- Job: holds the end joint of a limp thumb under the cloth of an air-driven exercise glove, so that the thumb follows the glove both ways.
- Thumb: end joint up to 18 mm wide and 16 mm deep. It does not hang square under the cloth. The flank next to the index finger leans in 28° from square, and the outer flank leans out 18°.
- Glove cloth above it: 27 mm wide, with 11 mm corner radii at the tip. The cloth's end is the datum.
- Load: the drive's 0.185 N m, taken 27 mm from the middle of the curl, is about 7 N.
- Worn on bare skin, indoors, half an hour a day.
- The maker cuts cloth flat and sews it.
- 20,000 a year.

The pocket must wrap a leaning thumb and still start as flat cloth. I cut one piece from 1.5 mm fabric by laser: a pad, two side walls and a toe, which turn up as it is sewn on.

It reaches 36 mm back from the cloth's end, to take the whole end joint. Inside it is 18 mm deep and 24 mm wide at the mouth, so with its walls it ends about flush with the 27 mm cloth. The walls follow the thumb's flanks, 28° in and 18° out.

The pocket narrows to 18 mm outside at the toe, whose inner face meets the cloth 3.5 mm short of its end. There the rounded tip is still 21 mm wide, so the seam stays on cloth. Two darts of 0.8 mm beside the toe are sewn shut and turn the flat piece into a closed end. The pad's long edges bend at 3 mm radius.

The model, in build123d:

```python
"""Thumb pocket."""

import math
from build123d import *

FINGER_W = 27
LINING = 1.5
POCKET_L = 36
POCKET_R = 3
TOE_W, TOE_SHORT, TOE_LEAN, DART = 18, 3.5, 20, 0.8  # a pocket's end, and the two darts that are sewn shut beside it
THUMB_POCKET = (18, 28, -18)


def skin(form, *cut_along):
    """The faces of a form that cloth lies on: all but those that face these ways."""
    return Shell([face for face in form.faces() if all(face.normal_at().dot(Vector(side)) < 0.999 for side in cut_along)])


def pocket_form(depth, left, right, inset=0):
    """The room for a fingertip, about the end of the digit's cloth. It narrows to the toe."""
    mouth, toe = FINGER_W / 2 - LINING - inset, TOE_W / 2 - LINING - inset
    taper = math.degrees(math.atan((mouth - toe) / (POCKET_L - TOE_SHORT)))
    with BuildPart() as form:
        with Locations((-POCKET_L, 0, 0)):
            Box(POCKET_L, 2 * FINGER_W, depth, align=(Align.MIN, Align.CENTER, Align.MAX))
        for side, lean in ((1, left), (-1, right)):
            wall = Pos(-POCKET_L, side * mouth) * Rot(0, 0, -side * taper) * Rot(-side * (90 + lean), 0, 0)
            split(bisect_by=Plane(wall), keep=Keep.BOTTOM)
        split(bisect_by=Plane(Pos(-TOE_SHORT, 0) * Rot(0, 90 + TOE_LEAN, 0)), keep=Keep.BOTTOM)
        fillet(form.faces().sort_by(Axis.Z)[0].edges().sort_by(Axis.X)[1:], POCKET_R)
    return form.part


size = THUMB_POCKET

sleeve, toe = (skin(pocket_form(*size, inset), (0, 0, 1), (-1, 0, 0)).faces() for inset in (0, DART))
ahead = lambda face: face.normal_at().X > 0.4
turn, end = toe.filter_by(ahead).sort_by(Axis.Z)
root = turn.edges().sort_by(Axis.Z)[0]
with BuildPart() as part:
    add(Solid.thicken(Shell(sleeve.filter_by(ahead, reverse=True)), LINING))
    with BuildSketch(Plane.YZ.offset(root.center().X)):
        with Locations((root.center().Y, root.center().Z - LINING / 2)):
            Rectangle(root.length, LINING)
    revolve(axis=Axis(root.center() + (0, 0, POCKET_R), (0, -1, 0)), revolution_arc=90 - TOE_LEAN)
    extrude(end, LINING)

result = part.part
```
